A small gripper has to be carried 34 mm out from a rotary table, true to the table's axis. The table's face is the datum.

- Table: 64 mm across, with a 32 mm recess 4.5 deep. Four M6 threads lie on a 50 mm circle, 22.5 degrees either side of the x axis. A 4 mm dowel stands out 4 mm at x = 25.
- Gripper: flange at 34 mm, with a 42.95 mm spigot that reaches 20 mm back toward the table. Four M4 screws come through it at (±7.5, ±25), and a 4 mm dowel stands out 4 mm at y = -26.
- A rotary air fitting, 14 mm across its corners, sits on the axis between the two.
- The part held weighs 1.4 kg, 135 mm from the table. Turning torque is up to 4.3 N·m.
- Stay within a 45 mm radius. Coolant splashes it.
- 150 a year.

The job is alignment more than strength: the part's weight puts only 1.4 x 9.81 x 0.135 = 1.9 N·m on the joint. I mill it from 62 mm square 6061-T6 bar in two set-ups and anodise it black.

A 31.95 mm pilot, 2 mm long, centres it in the table. At the other end a 43 mm socket, 20.5 deep, takes the gripper's spigot and leaves 0.5 mm beyond it, so the flange seats first. A 20 mm bore clears the air fitting.

The M6 heads must be reached before the gripper goes on. They sit at the bottom of deep counterbores, 7 mm above the table, and end 1 mm short of the spigot. The square bar leaves 2.4 mm of wall outside them.

Each dowel enters a short slot that points to the axis. The dowels set the angle and the pilots set the centre, so they do not fight. The gripper's screws get M4 threads 11 mm deep.

The model, in FreeCAD:

```python
"""Gripper adapter. z runs along the table's axis toward the gripper; the table's face is at z = 55."""

import math
import FreeCAD as App
import Part
from FreeCAD import Vector

G_PORT = 9.73  # Rp1/8, ISO 7
PITCH = {2.5: 0.45, 3: 0.5, 4: 0.7, 5: 0.8, 6: 1, 8: 1.25, 10: 1.5, G_PORT: 0.907}
CORE = {2.5: 2.05, 3: 2.5, 4: 3.3, 5: 4.2, 6: 5, 8: 6.8, 10: 8.5, G_PORT: 8.8}
CLEAR = {2.5: 2.9, 3: 3.4, 4: 4.5, 5: 5.5, 6: 6.6, 8: 9, 10: 11}
COUNTERBORE = {3: 6, 4: 8, 5: 9.5, 6: 11, 8: 14, 10: 17}
RUN_OUT = 2  # pitches of plain drilling under a blind thread
RUN = 0.05  # running and locating fits
FLOAT = 1  # a dowel's room along its slot
LEAD = 0.5  # lead-in chamfers and broken edges
TABLE_Z = 55
RECESS_D = 32
TABLE_CIRCLE = 50
CLOCK_DEPTH = 5
ADAPTER_W, ADAPTER_R, ADAPTER_Z, ADAPTER_EDGE = 62, 8, 89, 1
ADAPTER_PILOT, ADAPTER_BORE, ADAPTER_SEAT, SOCKET_D, SOCKET_Z = 2, 20, 62, 43, 68.5
GRIP_SCREW_X = 7.5
GRIP_SCREW_Y = 25
GRIP_SCREW_DEPTH = 11
GRIP_DOWEL_R = 26
PZ = Vector(0, 0, 1)
SIDES = (-1, 1)


def level(points, z):
    return [Vector(x, y, z) for x, y in points]


def circle_of(diameter, angles):
    return [(diameter / 2 * math.cos(math.radians(a)), diameter / 2 * math.sin(math.radians(a))) for a in angles]


def bored(points, out, d, depth, lead=0):
    """Flat-bottomed holes from a face that looks along out."""
    tools = [Part.makeCylinder(d / 2, depth, p - out * depth, out) for p in points]
    if lead:
        tools += [Part.makeCone(d / 2, d / 2 + lead, lead, p - out * lead, out) for p in points]
    return tools


def drilled(points, out, d, depth):
    """Blind holes that end in the drill's point."""
    tip = 0.3 * d
    tips = [Part.makeCone(0, d / 2, tip, p - out * (depth + tip), out) for p in points]
    return bored(points, out, d, depth) + tips


def tapped(points, out, d, depth):
    return drilled(points, out, CORE[d], depth + RUN_OUT * PITCH[d]) + bored(points, out, d, depth)


def counterbored(points, out, d, sunk, depth):
    return bored(points, out, CLEAR[d], depth) + bored(points, out, COUNTERBORE[d], sunk)


def channel(way, width):
    """A milled groove along the points of way."""
    a, b = way
    along = (b - a).normalize() * (width / 2)
    side = Vector(-along.y, along.x, 0)
    return Part.Face(Part.Wire([
        Part.LineSegment(a - side, b - side).toShape(),
        Part.Arc(b - side, b + along, b + side).toShape(),
        Part.LineSegment(b + side, a + side).toShape(),
        Part.Arc(a + side, a - along, a - side).toShape(),
    ]))


def radial_way(point, z):
    """The middle line of a dowel's slot, which points toward the axis."""
    x, y = point
    scale = FLOAT / 2 / math.hypot(x, y)
    return [Vector(x + x * i * scale, y + y * i * scale, z) for i in SIDES]


def dowel_slot(point, d, z):
    return channel(radial_way(point, min(z)), d + RUN).extrude(PZ * (max(z) - min(z)))


ADAPTER_SCREWS = circle_of(TABLE_CIRCLE, [a + i * 22.5 for a in (0, 180) for i in SIDES])
TABLE_DOWEL, GRIP_DOWEL = (TABLE_CIRCLE / 2, 0), (0, -GRIP_DOWEL_R)
GRIP_SCREWS = [(i * GRIP_SCREW_X, j * GRIP_SCREW_Y) for i in SIDES for j in SIDES]


def edges_at(shape, z):
    return [e for e in shape.Edges if abs(e.CenterOfMass.z - z) < 1e-4]


adapter = Part.makeBox(ADAPTER_W, ADAPTER_W, ADAPTER_Z - TABLE_Z, Vector(-ADAPTER_W / 2, -ADAPTER_W / 2, TABLE_Z))
adapter = adapter.makeFillet(ADAPTER_R, edges_at(adapter, (TABLE_Z + ADAPTER_Z) / 2))
adapter = adapter.makeChamfer(ADAPTER_EDGE, edges_at(adapter, ADAPTER_Z))

pilot = Part.makeCylinder((RECESS_D - RUN) / 2, ADAPTER_PILOT, Vector(0, 0, TABLE_Z - ADAPTER_PILOT))
pilot = pilot.makeChamfer(LEAD, edges_at(pilot, TABLE_Z - ADAPTER_PILOT))
adapter = adapter.fuse(pilot).removeSplitter()

top = [Vector(0, 0, ADAPTER_Z)]
cuts = bored(top, PZ, SOCKET_D, ADAPTER_Z - SOCKET_Z, LEAD)
cuts += bored(top, PZ, ADAPTER_BORE, ADAPTER_Z - TABLE_Z + ADAPTER_PILOT)
cuts += counterbored(level(ADAPTER_SCREWS, ADAPTER_Z), PZ, 6, ADAPTER_Z - ADAPTER_SEAT, ADAPTER_Z - TABLE_Z)
cuts += tapped(level(GRIP_SCREWS, ADAPTER_Z), PZ, 4, GRIP_SCREW_DEPTH)
cuts.append(dowel_slot(TABLE_DOWEL, 4, (TABLE_Z, TABLE_Z + CLOCK_DEPTH)))
cuts.append(dowel_slot(GRIP_DOWEL, 4, (ADAPTER_Z - CLOCK_DEPTH, ADAPTER_Z)))
for tool in cuts:
    adapter = adapter.cut(tool)

result = adapter.removeSplitter()
Part.show(result)
```
